Guide plates hang beside a dozer's track chain near the front idler. If the chain wanders sideways, its pin ends would grind into them. This piece takes that wear and is replaced when worn.

Datum: the middle one of three 13.5 mm holes in the guide plate, in a level row at 100 mm pitch.

- It lies on the plate's inner face. The plate is 12.7 mm thick and can be reached with a spanner only from outside.
- Chain pins, 33 mm across, pass with their ends 70 mm from that face and their axis below the holes: 24 mm at the bar's rear end, 18 mm at its front end, as the chain climbs to the idler.
- The pins must touch this piece before the plate, and must run free in normal travel.
- The plate ends 40 mm below the holes and is 300 mm long at most.
- Abrasive mud. Twenty a year.

A plain block does this job: 240 × 44 mm, plasma cut from 25.4 mm S355 and painted. It is meant to be worn away, so thickness matters more than hardness, and ordinary plate keeps it easy to cut and thread.

With 25.4 mm on the guide plate, 44 mm remains to the pin ends. The chain runs free, yet meets the bar 25 mm before it could reach the plate.

The bar spans 22 mm above and below the holes. It therefore meets the upper 15 to 20 mm of each pin end, not the whole end. That is the price of a narrow bar centred on its bolts.

The three holes are threaded M12 in the bar, since no spanner reaches its inner side. The corners are rounded to 8 mm.

The model, in build123d:

```python
"""Front wear bar. x runs along the track, z up. The datum, the middle hole, lies at x = 2230, z = 130; the bar's thickness is centred on y = 0."""

import math
from build123d import *

T25 = 25.4


def polar(r, angle, x=0, y=0):
    return x + r * math.cos(math.radians(angle)), y + r * math.sin(math.radians(angle))


def grid(xs, ys):
    return [(x, y) for x in xs for y in ys]


def side_plane(thickness):
    """The x-z plane from which a plate of that thickness grows to stand centred on y = 0."""
    return Plane.XZ.offset(-thickness / 2)


WEAR_Z = 130
FRONT_WEAR_X = (2130, 2230, 2330)


def wrap(plane, circles):
    """The outline that a string makes, laid anticlockwise round circles (x, y, r); a negative r is a hollow, none a sharp corner."""
    circles = [(*c, 0)[:3] for c in circles]
    runs = []
    for (x0, y0, r0), (x1, y1, r1) in zip(circles, circles[1:] + circles[:1]):
        out = math.degrees(math.atan2(y1 - y0, x1 - x0) - math.acos(max(-1, min(1, (r0 - r1) / math.hypot(x1 - x0, y1 - y0)))))
        runs.append((polar(r0, out, x0, y0), polar(r1, out, x1, y1), out))
    with BuildSketch(plane) as sketch:
        with BuildLine():
            for (x, y, r), (_, arrive, before), (leave, end, after) in zip(circles, runs[-1:] + runs, runs):
                if math.dist(arrive, leave) > 1e-6:
                    turn = (after - before) % 360 if r > 0 else -((before - after) % 360)
                    ThreePointArc(arrive, polar(r, before + turn / 2, x, y), leave)
                if math.dist(leave, end) > 1e-6:
                    Line(leave, end)
        make_face()
    return sketch.sketch


def outline(plane, corners):
    """A polygon; a corner (x, y, r) is rounded."""
    if sum(a[0] * b[1] - b[0] * a[1] for a, b in zip(corners, corners[1:] + corners[:1])) < 0:
        corners = corners[::-1]
    circles = []
    for before, corner, after in zip(corners[-1:] + corners, corners, corners[1:] + corners[:1]):
        here, r = Vector(corner[:2]), (*corner, 0)[2]
        a, b = (Vector(before[:2]) - here).normalized(), (Vector(after[:2]) - here).normalized()
        centre = here + (a + b) * (r / a.cross(b).length) if r else here
        circles.append((centre.X, centre.Y, math.copysign(r, b.cross(a).Z)))
    return wrap(plane, circles)


def oblong(plane, x0, x1, y0, y1, r=0):
    return outline(plane, [(x0, y0, r), (x1, y0, r), (x1, y1, r), (x0, y1, r)])


def drill(plane, points, d, depth=None):
    with Locations(plane), Locations(*points):
        Hole(d / 2, depth or 4000)


holes = FRONT_WEAR_X

with BuildPart() as bar:
    extrude(oblong(side_plane(T25), holes[0] - 20, holes[-1] + 20, WEAR_Z - 22, WEAR_Z + 22, 8), T25)
    drill(Plane.XZ, grid(holes, (WEAR_Z,)), 12)

result = bar.part
```
